One small bearing piece is to serve three places in a servo's gearbox, so 15,000 a year are needed.

- Housing, all three: a blind seat in aluminium, Ø4.0 and 2.2 mm deep, with a 0.3 mm lead-in. Depths are from the housing face. One journal's seat is in a post 6.2 mm wide, with 1.1 mm of wall at its thinnest; the other two are in solid metal.
- Two of them carry steel journals, Ø1.98, ground, with 65 N at stall and up to 1,130 rpm.
- The third steadies the free end of a fixed, hardened pin, 2 m6, which enters to 0.3 mm from the seat's floor; about 190 N at stall.
- Steel gear faces run against the exposed end, and must not touch the aluminium.
- Radial play becomes lost motion at the servo's output: keep it under 0.04 mm.
- Greased for life. The shop cannot grind or lap bores under 3 mm.

Brass runs well against greased steel and machines quickly, so I turn, ream and part the piece from C360 bar, then face the end that goes in first.

The outside is 4.025 mm for a press fit in the 4 mm seat. The press squeezes the bore, and it cannot be lapped afterwards, so I ream it to 2.03 mm and let it close. By the thick-ring formulas it closes to about 2.019 in solid metal, and only to 2.023 in the post, whose thin wall gives way. In solid metal they put 500 MPa on the brass at the bore, which yields at about 310, so there it closes a few microns further. That lets the pin in, 2.008 at its thickest, but would leave journals of Ø1.98 up to 0.039 mm of play in solid metal and 0.043 mm in the post, 0.003 mm too much. So I ask the journals' designer to grind them to Ø1.99 instead, which brings the play to 0.029 mm at most in solid metal and 0.033 mm in the post. A smaller bore would do the same for the journals, but could jam on the pin.

At 2.4 mm long it stands 0.2 mm proud of the housing, and gears rub on brass only. Under the pin, 190 N over 2 × 1.8 mm between the chamfers is 53 MPa, but nothing turns there. The journals give about 19 MPa. The leading edge has a 0.2 mm chamfer, and the exposed bore mouth 0.1 mm.

CAD program (CadQuery, mm):

```python
"""Bush. The end that goes in first is z = 0."""

import cadquery as cq

EDGE = 0.2
SMALL_EDGE = 0.1
BUSH_SEAT_D = 4
BUSH_L = 2.4
BUSH_PRESS, BUSH_BORE = 0.025, 2.03  # the press closes the bore to about 2.02: it steadies the pin, or a steel journal of 1.99 runs in it

bush = (
    cq.Workplane("XY")
    .circle((BUSH_SEAT_D + BUSH_PRESS) / 2)
    .circle(BUSH_BORE / 2)
    .extrude(BUSH_L)
    .faces("<Z")
    .edges(cq.selectors.RadiusNthSelector(-1))
    .chamfer(EDGE)
    .faces(">Z")
    .edges(cq.selectors.RadiusNthSelector(0))
    .chamfer(SMALL_EDGE)
)

result = bush
```
